A toothed belt in a robot's wrist is tightened by a roller, and this piece carries the roller and sets its place. Heights count from the machined floor under the belt. The belt runs from 41 to 66 mm up. The roller has a 25 mm bore and is 25 mm wide. The floor has one M6 thread, and the roller's axis must be able to move 12 mm across the belt. A lower belt's roller, 52 mm across, turns beside this piece from 10 to 35 mm up, on a like hub whose screw stands 43 mm away along the belt. The fitter reaches only the top end, through a 50 mm window. The belt pushes the roller sideways with up to 230 N. 1,000 a year.

With one thread and access from the top only, an eccentric is the simplest adjuster. The screw hole runs through the hub 6 mm off its axis. Half a turn about the screw moves the roller by 12 mm, and the screw then clamps it. Turned toward the lower roller, the foot would strike it, so each hub is turned away from the other, which leaves at least 3 mm between them. A second hole, 4 mm across and 8 mm deep, takes a pin spanner.

The foot is 28 mm thick and 41 mm high, which puts the roller level with the belt. Above it a 25.02 mm seat, 24 mm long, grips the roller's bore.

The belt's push acts about 53 mm up: 230 N × 53 mm = 12 N m. A clamp of 9 kN, with 7.5 mm from the screw to the nearest edge on which the chamfered foot bears, holds 67 N m.

It is turned from C45, drilled in a jig and ground on the seat. The screw hole leaves 3.2 mm of wall at the seat.

The model, in CadQuery:

```python
"""A5 tension hub."""

import cadquery as cq

LEAD = 0.5  # lead-in chamfer
SEAT = 0.011  # interference of a bearing ring
CLEAR = {3: 3.4, 4: 4.5, 5: 5.5, 6: 6.6, 8: 9, 10: 11, 12: 13.5, 16: 17.5, 20: 22, 24: 26}
BELT_FLOOR = 102
BELT_PLANES = {"A6": 110, "A5": 141}
SHAFT_D = 25
PULLEY_W = 29
BELT_W = 25
ROLLER_THROW = 6


def drill(d, depth, origin):
    """A drill with its pointed tip, pointing down from origin."""
    return (
        cq.Workplane("XZ", origin=origin)
        .polyline([(0, -depth - 0.3 * d), (d / 2, -depth), (d / 2, 0), (0, 0)])
        .close()
        .revolve(360, (0, 0, 0), (0, 1, 0))
    )


HUB_L = BELT_W - 1


def roller_height(axis):
    return BELT_PLANES[axis] + (PULLEY_W - BELT_W) / 2 - BELT_FLOOR


axis = "A5"

shoulder = roller_height(axis)
top = shoulder + HUB_L

hub = (
    cq.Workplane("XY")
    .circle((SHAFT_D + 3) / 2)
    .extrude(shoulder)
    .faces("<Z or >Z")
    .edges()
    .chamfer(LEAD)
    .faces(">Z")
    .workplane()
    .circle((SHAFT_D + 2 * SEAT) / 2)
    .extrude(HUB_L)
    .faces(">Z")
    .edges()
    .chamfer(LEAD)
)
hub = hub.cut(drill(CLEAR[6], top + 1, (0, ROLLER_THROW, top)))
hub = hub.cut(drill(4, 8, (0, -7, top)))

result = hub
```
